A motor pinion with 21 teeth of module 1.25 and 20 degrees, 12 mm wide, must drive a shaft 43.1 mm away at 2,100 rpm when the motor runs at 4,800, inside the greased gearbox of a combat robot's wheel. The shaft offers a ground seat of 14.03 mm, a parallel key 5 mm wide and 10 mm long that stands 2 mm proud, and a shoulder that lines up with a plane 1 mm inside the pinion's outer end; another gear turns 2 mm beyond that shoulder, and a 26 mm round collar passes 48.1 mm from the shaft's axis. The gear carries 8 N m both ways, with shocks, and two are needed a year.

A ratio of 2.29 with 21 teeth asks for 48, which also fits the axis distance: 1.25 x 69 / 2 = 43.1 mm. The tip circle is 62.5 mm and clears the collar by nearly 4 mm.

The gear is a plain disc 10 mm wide. It lies inside the pinion's 12 mm with 1 mm to spare at each end, so small errors in assembly don't narrow the contact. At 8 N m the tooth force is 8 / 0.03 = 267 N and the flanks see about 570 MPa. That is near the limit of soft gear steel even without shocks, so it is 16MnCr5, turned, hobbed and case hardened.

The 14 mm bore is pressed on the seat with 0.03 mm of interference and backed by the key, which keeps the gear from rocking when the drive reverses. Both ends of the bore have a lead-in for the press. Four 10 mm holes save 25 g.

The model, in CadQuery:

```python
"""First gear."""

import math
import cadquery as cq

MODULE, BACKLASH = 1.25, 0.06
FIRST_TEETH = 48


def polar(length, angle):
    return length * math.cos(math.radians(angle)), length * math.sin(math.radians(angle))


LEAD_IN = 0.5
FIRST_W = 10
FIRST_BORE = 14
FIRST_HOLES = (4, 10, 38)
KEYS = {"pinion": (4, 16, 2.5), "first": (5, 10, 3), "output": (6, 18, 3.5), "hub": (6, 32, 3.5)}  # DIN 6885 A: size, length, depth in the shaft


def tip_radius(count):
    return MODULE * (count + 2) / 2


def teeth(count):
    """An involute spur gear of 20 degrees, with a tooth on +x."""
    pitch, angle = MODULE * count / 2, math.radians(20)
    base, root, tip = pitch * math.cos(angle), pitch - 1.25 * MODULE, tip_radius(count)
    involute = lambda r: math.tan(a := math.acos(min(base / r, 1))) - a
    half = lambda r: math.degrees((math.pi * MODULE / 2 - BACKLASH) / 2 / pitch + involute(pitch) - involute(r))
    radii = [root + (tip - root) * k / 4 for k in range(5)]
    step = 360 / count
    outline = cq.Workplane("XY").moveTo(*polar(root, -half(root)))
    for k in range(count):
        middle = k * step
        outline = (
            outline.spline([polar(r, middle - half(r)) for r in radii[1:]], includeCurrent=True)
            .threePointArc(polar(tip, middle), polar(tip, middle + half(tip)))
            .spline([polar(r, middle + half(r)) for r in radii[-2::-1]], includeCurrent=True)
            .threePointArc(polar(root, middle + step / 2), polar(root, middle + step - half(root)))
        )
    return outline.close()


def keyway_top(key, d):
    size, _, depth = KEYS[key]
    return d / 2 - depth + size + 0.3


def keyway(key, d, length):
    """The broached keyway of a hub, on +x."""
    return cq.Workplane("XY").box(keyway_top(key, d), KEYS[key][0], length, centered=(False, True, False))


count = FIRST_TEETH
width = FIRST_W
key = "first"
d = FIRST_BORE
holes = FIRST_HOLES

result = (
    teeth(count)
    .extrude(width)
    .faces(">Z")
    .workplane(origin=(0, 0, 0))
    .hole(d)
    .edges(cq.selectors.RadiusNthSelector(0))
    .chamfer(LEAD_IN)
    .cut(keyway(key, d, width))
    .faces(">Z")
    .workplane(origin=(0, 0, 0))
    .polarArray(holes[2] / 2, 180 / holes[0], 360, holes[0])
    .hole(holes[1])
)
```
